- Carries the hollow tool flange of a welding robot, held from one side by the bend gear.
- Datum: where the bend axis (y) meets the tool axis (x).
- Bend gear: output Ø68, face at y = −47, six M4 threads on a 58 mm circle at 100° to 260° from +x, 4 mm pin at 0°.
- Cross shaft on the y axis: bearing Ø30, from y = −47 to −38.
- On the tool axis: bevel wheel Ø73 turning from x = 8.7; shim face x = 49; bearing cup Ø80; ring nut M82 × 1 at x = 60 to 66; seal Ø85 × 8 ending at x = 76.
- The flange's Ø53 tail turns at the rear from x = 1, sealed by an O-ring of 1.5 mm cord.
- Gears run in grease, which must be changeable.
- The arm's face round the bend gear lies at y = −50. Bend axis and flange are zeroed with 4 mm gauge pins: the arm's notch is in its rim at z = 50, the flange's pin hole 30 mm from the tool axis toward +y.
- Load: 6 kg, centred 180 mm ahead and 60 mm aside; 39 N m peak about y.
- Low weight; slim, to enter corners. 800 a year.

Two crossing bores must stay square for the bevel gears to mesh, so both are cut in one solid piece. A356-T6 keeps the weight at the arm's end low. The blank is sand cast round one core, and the seats are then bored.

The outside is 94 mm across, which leaves 4.5 mm of wall round the 85 mm seal, or 2.5 mm at the zeroing notch. I accept that thin ring because the seal is a light press fit and the bearing load enters further back.

A 100 mm disc on one side meets the bend gear. The tool body covers the disc's front half, so all six screws stand behind it, where a straight key reaches them. They clamp 8 mm of metal. At 6 kN each they hold 6 × 6 × 0.12 × 29 mm = 125 N m by friction, against 39. Two M5 holes at the rear let grease in at one and out at the other.

CAD program (build123d, mm):

```python
"""Nose."""

import math
from collections import namedtuple
from functools import cache
from build123d import *

LEAD = 0.5  # lead-in chamfer of seats and spigots
COARSE = {2.5: 0.45, 3: 0.5, 4: 0.7, 5: 0.8, 6: 1, 8: 1.25, 10: 1.5, 12: 1.75, 16: 2}  # ISO 261 pitches
CLEAR = {3: 3.4, 4: 4.5, 5: 5.5, 6: 6.6, 8: 9, 10: 11, 16: 18}  # ISO 273 medium holes
ZERO_PIN = 4


def facing(way, x=0, y=0, z=0):
    """A plane through the point whose normal is the named axis."""
    normal = {"+X": (1, 0, 0), "-X": (-1, 0, 0), "+Y": (0, 1, 0), "-Y": (0, -1, 0), "+Z": (0, 0, 1), "-Z": (0, 0, -1)}[way]
    return Plane((x, y, z), x_dir=(0, 1, 0) if "X" in way else (1, 0, 0), z_dir=normal)


def polar(r, angle):
    return r * math.cos(math.radians(angle)), r * math.sin(math.radians(angle))


def circle_of(diameter, count, start=0):
    return [polar(diameter / 2, start + 360 * k / count) for k in range(count)]


def normals(wheels):
    """The outward normal's angle on each straight run of a line drawn taut, anticlockwise, round circles (x, y, r); r < 0 is a hollow."""
    return [math.atan2(b[1] - a[1], b[0] - a[0]) - math.acos((a[2] - b[2]) / math.dist(a[:2], b[:2])) for a, b in zip(wheels, [*wheels[1:], wheels[0]])]


def outline(wheels):
    """That line, as arcs and their tangents."""
    def on(wheel, angle):
        return wheel[0] + wheel[2] * math.cos(angle), wheel[1] + wheel[2] * math.sin(angle)

    runs, edges = normals(wheels), []
    for k, wheel in enumerate(wheels):
        enter, leave = runs[k - 1], runs[k]
        sweep = (leave - enter) % math.tau if wheel[2] > 0 else -((enter - leave) % math.tau)
        edges.append(Edge.make_three_point_arc(on(wheel, enter), on(wheel, enter + sweep / 2), on(wheel, leave)))
        edges.append(Edge.make_line(on(wheel, leave), on(wheels[(k + 1) % len(wheels)], leave)))
    return Wire(edges)


def rounded_polygon(points):
    """A face from corners (x, y) or (x, y, radius)."""
    edges, ends = [], []
    for k, (x, y, *radius) in enumerate(points):
        here = Vector(x, y)
        back, ahead = [(Vector(*points[i % len(points)][:2]) - here).normalized() for i in (k - 1, k + 1)]
        half = math.radians(back.get_angle(ahead)) / 2
        cut = radius[0] / math.tan(half) if radius else 0
        middle = here + (back + ahead).normalized() * radius[0] * (1 / math.sin(half) - 1) if radius else None
        ends.append((here + back * cut, middle, here + ahead * cut))
    for (enter, middle, leave), following in zip(ends, [*ends[1:], ends[0]]):
        if middle is not None:
            edges.append(Edge.make_three_point_arc(enter, middle, leave))
        edges.append(Edge.make_line(leave, following[0]))
    return Face(Wire(edges))


def turned(profile, plane=Plane.XY):
    """A solid of revolution about the plane's normal, from corners (radius, height[, corner radius])."""
    half = Plane(plane.origin, x_dir=plane.x_dir, z_dir=-plane.y_dir) * rounded_polygon(profile)
    return Solid.revolve(half, 360, Axis(plane.origin, plane.z_dir))


def ring(bore, outside, z0, z1, plane=Plane.XY):
    return turned([(bore / 2, z0), (outside / 2, z0), (outside / 2, z1), (bore / 2, z1)], plane)


def seat(steps, plane, above=6):
    """What a cutter takes out below a plane: steps of (diameter, depth[, lead-in]), each narrower than the last."""
    profile, top = [(0, above)], above
    for d, depth, *lead in steps:
        c = lead[0] if lead else 0
        profile += [(d / 2 + c, top), (d / 2, top - c)] if c else [(d / 2, top)]
        profile.append((d / 2, top := -depth))
    return turned([*profile, (0, top)], plane)


def blend(shape, radius):
    """Adds a boss to the part being built, with a fillet round its root."""
    add(shape)
    fillet(edges(Select.NEW), radius)


Holes = namedtuple("Holes", "plane points d depth thread", defaults=[0])  # drilled down from the plane; thread: (size, pitch, depth)


def tapped(plane, points, size, depth, through=False, pitch=None):
    pitch = pitch or COARSE[size]
    core = round(round((size - pitch) * 20 + 0.01) / 20, 2)
    return Holes(plane, points, core, depth if through else depth + 3 * pitch, (size, pitch, depth))


Dowel = namedtuple("Dowel", "circle angle d")
DOWEL_LENGTH = {4: 10, 6: 16}


def dowel_hole(plane, dowel, side=1):
    """Half the pin stands in it; side is -1 on the face that looks the other way."""
    return Holes(plane, [polar(dowel.circle / 2, side * dowel.angle)], dowel.d, DOWEL_LENGTH[dowel.d] / 2 + 1)


def drill(*tables):
    """Cuts tables of holes from the part being built."""
    tools = []
    for holes in tables:
        steps = [(holes.d, holes.depth)]
        if holes.thread:
            size, _, depth = holes.thread
            steps = [(size, depth)] + steps * (holes.depth > depth)
        tools += [seat(steps, Plane(place), above=2) for place in places(holes)]
    add(tools, mode=Mode.SUBTRACT)


def notch(holes):
    """The same hole in a rim, opened outward by an end mill."""
    (x, y), r = holes.points[0], holes.d / 2
    return Solid.extrude(holes.plane.offset(2) * Face(outline([(x, y, r), (1.2 * x, 1.2 * y, r)])), -holes.plane.z_dir * (holes.depth + 2))


def places(holes, lift=0):
    return [holes.plane.location * Pos(x, y, lift) for x, y in holes.points]


A5_OUTPUT = 68
A5_HEIGHT = 20
A5_OUT_CIRCLE = 58
A5_OUT_DOWEL = Dowel(A5_OUT_CIRCLE, 0, 4)
STOCK = 3
ARM_IN = -50
A5_SEAT_Y = -67
A5_ZERO_R = 50
NOSE_R, NOSE_X, NOSE_DISC_R, NOSE_DISC_Y = 47, (0, 76), 50, (-38, ARM_IN + 0.7)
A5_OUT_Y = A5_SEAT_Y + A5_HEIGHT
BEARING_X = 52
NOSE_SEAL_D = 85
NOSE_SEAL_W = 8
BEARING_CUP_D = 80
BEARING_CUP_LIP = 2.5
SHIM = 0.5
NUT_D = 82
NUT_RELIEF = (82.4, 57.5, 59.5)
SHIM_X = BEARING_X - BEARING_CUP_LIP - SHIM
TAIL_D, WHEEL_ROOM, WHEEL_FLOOR = 53, 74, 7.5
TAIL_RING_X, TAIL_GROOVE = 4.2, (55.6, 2)  # an O-ring keeps the gears' grease from the torch's way
SHAFT_BEARING_Y = -38  # ball bearing 6200
NOSE_FACE = facing("+X", NOSE_X[1])
NOSE_SEAT = [(2 * NOSE_R + 6, 0), (NOSE_SEAL_D, NOSE_SEAL_W, LEAD), (NUT_D, NOSE_X[1] - NUT_RELIEF[1]), (BEARING_CUP_D, NOSE_X[1] - SHIM_X),
             (WHEEL_ROOM, NOSE_X[1] - WHEEL_FLOOR), (TAIL_D + 0.4, NOSE_X[1] + 4)]
NOSE_SIDE = facing("-Y", 0, NOSE_DISC_Y[1], 0)
NOSE_SIDE_SEAT = [(2 * NOSE_DISC_R + 4, 0), (A5_OUTPUT, A5_OUT_Y - NOSE_DISC_Y[1], LEAD), (30, SHAFT_BEARING_Y - NOSE_DISC_Y[1], LEAD), (28, -29.5 - NOSE_DISC_Y[1])]
A5_OUT_POINTS = [polar(A5_OUT_CIRCLE / 2, 100 + 32 * k) for k in range(6)]
A5_OUT_HOLES = Holes(facing("-Y", 0, A5_OUT_Y, 0), A5_OUT_POINTS, CLEAR[4], 13)
A5_OUT_SPOTS = Holes(facing("+Y", 0, -34, 0), A5_OUT_POINTS, 8.5, 5)
NOSE_DOWEL = dowel_hole(A5_OUT_HOLES.plane, A5_OUT_DOWEL, -1)
NOSE_NOTCHES = [Holes(NOSE_SIDE, [(0, A5_ZERO_R)], ZERO_PIN, 8), Holes(NOSE_FACE, [(NOSE_R, 0)], ZERO_PIN, 6)]  # to zero the bend axis; to zero the flange, beside its pin hole
GREASE_TAPS = tapped(facing("-X", 1), circle_of(66, 2, 90), 5, 8, through=True)  # grease goes in at one and out at the other


@cache
def nose_outside():
    with BuildPart() as body:
        add(turned([(0, NOSE_X[0] - 2), (NOSE_R - 1, NOSE_X[0] + 3, 9), (NOSE_R - 2, 45, 60), (NOSE_R, 66, 40), (NOSE_R, NOSE_X[1] + STOCK), (0, NOSE_X[1] + STOCK)], facing("+X")))
        blend(turned([(0, NOSE_DISC_Y[1] - STOCK), (NOSE_DISC_R, NOSE_DISC_Y[1] - STOCK), (NOSE_DISC_R, NOSE_DISC_Y[0] - 2, 3), (20, NOSE_DISC_Y[0] + 1, 3), (19, -26.5, 4), (0, -25.2)], facing("+Y")), 2)
        for way in ("+Z", "-Z"):  # zeroing pips
            blend(turned([(0, 40), (5.5, 40), (4, NOSE_R + 4), (0, NOSE_R + 4)], facing(way, 50)), 2)
    return body.part


@cache
def nose_room():
    return turned([(0, -28), (24, -25), (24, WHEEL_FLOOR + 2.5), (34.5, WHEEL_FLOOR + 2.5), (34.5, NOSE_X[1] + 28), (0, NOSE_X[1] + 32)], facing("+X"))


def on(origin, holes, lift=0):
    return [origin * place for place in places(holes, lift)]


with BuildPart() as nose:
    add(nose_outside())
    add(nose_room(), mode=Mode.SUBTRACT)
    add(seat(NOSE_SEAT, NOSE_FACE, above=8), mode=Mode.SUBTRACT)
    add(ring(0, *NUT_RELIEF, facing("+X")), mode=Mode.SUBTRACT)
    add(ring(0, TAIL_GROOVE[0], -TAIL_GROOVE[1] / 2, TAIL_GROOVE[1] / 2, facing("+X", TAIL_RING_X)), mode=Mode.SUBTRACT)
    add(seat(NOSE_SIDE_SEAT, NOSE_SIDE, above=8), mode=Mode.SUBTRACT)
    add([notch(holes) for holes in NOSE_NOTCHES], mode=Mode.SUBTRACT)
    drill(A5_OUT_HOLES, NOSE_DOWEL, GREASE_TAPS)
    drill(A5_OUT_SPOTS)

result = nose.part
```
